In a cassette recorder, pressing the record key slides this flat lever 4.5 mm inward. It must bring the erase head to the tape, change over a switch, take the neighbouring play lever along, latch, and be blocked if the cassette is protected.

Datum: x inward from the case's side face, y from the key's centre line. Sizes in mm.
- Guide studs, 1.9 across, at (21, 0), (47.5, 0) and (21, -13.4). Their heads leave 1.01 above the chassis.
- Key: presses onto a tab 3 wide, x = 1.4 to 3.6.
- Latch: a sprung peg, x = 12.0 to 13.2, rests at y = 2.5. It must hold the lever at 4.3 of travel and can lift 1.8.
- Return spring: 2.3 inside, starts at (50, 0).
- Erase head: two M1.6 screws at (7.6, -9.9) and (7.6, -5.4).
- Switch finger: riveted, 1.4 tail, at (31, 0).
- Play lever: edge at x = 23.55, y = -18.8 to -12.7, same level.
- Feeler: tip at x = 59.1, y = -6.2 to -4.6; a cassette with its tab moves it 2.4 toward +y.

Key load 20 N; 200,000 a year.

Everything this lever does lies in one plane, so it is one blank of 0.91 mm galvanised steel from a progressive die. That leaves 0.1 mm of float under the stud heads.

Two slots, 2.0 mm wide, guide it on the centre line, and their ends stop it at rest and at 4.5 mm. The third slot is 2.2 mm wide: it only holds the wing flat and doesn't fight the other two.

A 20 degree ramp lifts the latch peg by 1.1 mm. The shoulder behind it stands at x = 8.9, so the peg drops in at 4.3 mm.

The wing carries the erase head. Its screw holes have collars drawn 0.5 mm high, for 1.4 mm of thread instead of 0.9. The wing's far edge, at x = 23.5, meets the play lever over about 2 mm.

A prong, 2.2 mm wide, ends 0.1 mm short of the feeler and overlaps it by 0.9 mm. A protected cassette therefore stops the key at once. A 1.2 mm tongue sits in the return spring, and barbs on the tab hold the key.

CAD program (OpenSCAD, mm):

```openscad
// Record lever.

$fn = 96;

LANE = 92.4;
STROKE = 4.5;
LATCHED = 4.3;
TAPE_X = 14.2;
LOCATOR_X = TAPE_X + 6.8;
SHEET = 0.91;
COLLAR_BORE = 1.35;
COLLAR_H = 0.5;
HALF = 2.5;
TAB_X = [1.4, 3.6];
TAB_W = 3;
PLATE_X = [5.6, 15];
TAIL = [50, LANE];
GUIDES = [[LOCATOR_X, LANE], [TAIL[0] - HALF, LANE]];
POST_D = 1.9;
TAIL_D = 1.4;
PEG = [1.2, 1.6];
RAMP_FOOT = 0.15;
LATCH_X = 12.6;
TOOTH = 1.1;
FEELER = [77, 87];
FEELER_TIP = 59;
HEAD_X = 7.6;
ERASE_SCREWS = [[HEAD_X, 82.5], [HEAD_X, 87]];
RECORD_FINGER = [31, LANE];
KEEPER = [LOCATOR_X, 79];
CORNER_R = 0.45;
eps = 0.01;

// The outline; a third number is that corner's own radius.
y = LANE;
tx = TAIL[0];
ty = TAIL[1];
x0 = PLATE_X[0];
x1 = PLATE_X[1];
foot = LATCH_X - RAMP_FOOT;
shoulder = LATCH_X + PEG[0] / 2 - LATCHED;
tooth = [
    [foot - 2.95, TOOTH, 0.48 * (foot - 2.95 - shoulder)],
    [shoulder, TOOTH, 0.15],
    [shoulder, 0, 0.15]
];
barbs = [
    [TAB_X[1], HALF, CORNER_R],
    [TAB_X[1], TAB_W / 2, 0],
    [2.7, TAB_W / 2 - 0.2, 0],
    [2.6, TAB_W / 2, 0],
    [2, TAB_W / 2, 0],
    [TAB_X[0], TAB_W / 2 - 0.3, 0]
];
nose = concat(
    [[foot, y + HALF]],
    [for (p = tooth) [p[0], y + HALF + p[1], p[2]]],
    [for (p = barbs) [p[0], y + p[1], p[2]]],
    [for (i = [len(barbs) - 1 : -1 : 0]) [barbs[i][0], y - barbs[i][1], barbs[i][2]]]
);
lug_x = KEEPER[0] + HALF;  // where the record lever's wing meets the play lever
lug_y = KEEPER[1] - 2.3;
// it carries the erase head; the feeler stands in the way of its prong
prong = FEELER[1] + 0.1;
before = [
    [x0, y - HALF], [x0, 80.4], [10, 80.4], [13.8, lug_y], [lug_x, lug_y], [lug_x, lug_y + 5],
    [x1, lug_y + 7], [x1, y - HALF], [44.5, y - HALF], [44.5, prong - 2.2],
    [FEELER_TIP, prong - 2.2], [FEELER_TIP, prong, 0.15], [tx, prong]
];
tail = [
    [tx, ty - 0.6, 0.15], [tx + 2.6, ty - 0.6], [tx + 2.6, ty + 0.6],
    [tx, ty + 0.6, 0.15], [tx, ty + HALF]
];
outline = concat(nose, before, tail);

travel = STROKE - 0.1;

function xy(p) = [p[0], p[1]];
function unit(v) = v / norm(v);

// Points of the arc that rounds corner b between its neighbours a and c
function corner(a, b, c, r) =
    r == 0 ? [b] :
    let (
        u = unit(a - b),
        w = unit(c - b),
        half = acos(u * w) / 2,
        mid = unit(u + w),
        centre = b + mid * r / sin(half),
        middle = atan2(-mid[1], -mid[0]),
        reach = sign(cross(u, w)) * (90 - half),
        n = max(2, ceil(abs(reach) * 2 / 360 * $fn))
    )
    [for (i = [0 : n])
        let (t = middle + reach * (1 - 2 * i / n))
        centre + r * [cos(t), sin(t)]];

function rounded(pts) =
    let (n = len(pts))
    [for (i = [0 : n - 1])
        let (p = pts[i], r = len(p) > 2 ? p[2] : CORNER_R)
        each corner(xy(pts[(i + n - 1) % n]), xy(p), xy(pts[(i + 1) % n]), r)];

module slot(stud, width) {
    hull()
        for (s = [-1, 1])
            translate([stud[0] - STROKE / 2 + s * travel / 2, stud[1]])
                circle(d = width);
}

module plate() {
    linear_extrude(SHEET)
        difference() {
            polygon(rounded(outline));

            // Slots for the guide posts and the keeper
            for (stud = GUIDES) slot(stud, POST_D + 0.1);
            slot(KEEPER, POST_D + 0.3);

            // Hole for the record finger
            translate(RECORD_FINGER) circle(d = TAIL_D + 0.05);
        }
}

module lever() {
    difference() {
        union() {
            plate();

            // Collars for the erase head's screws
            for (p = ERASE_SCREWS)
                translate([p[0], p[1], SHEET - eps])
                    cylinder(d = COLLAR_BORE + SHEET, h = COLLAR_H + eps);
        }
        for (p = ERASE_SCREWS)
            translate([p[0], p[1], -3])
                cylinder(d = 1.6, h = 6);
    }
}

translate([0, -y, 0]) lever();
```
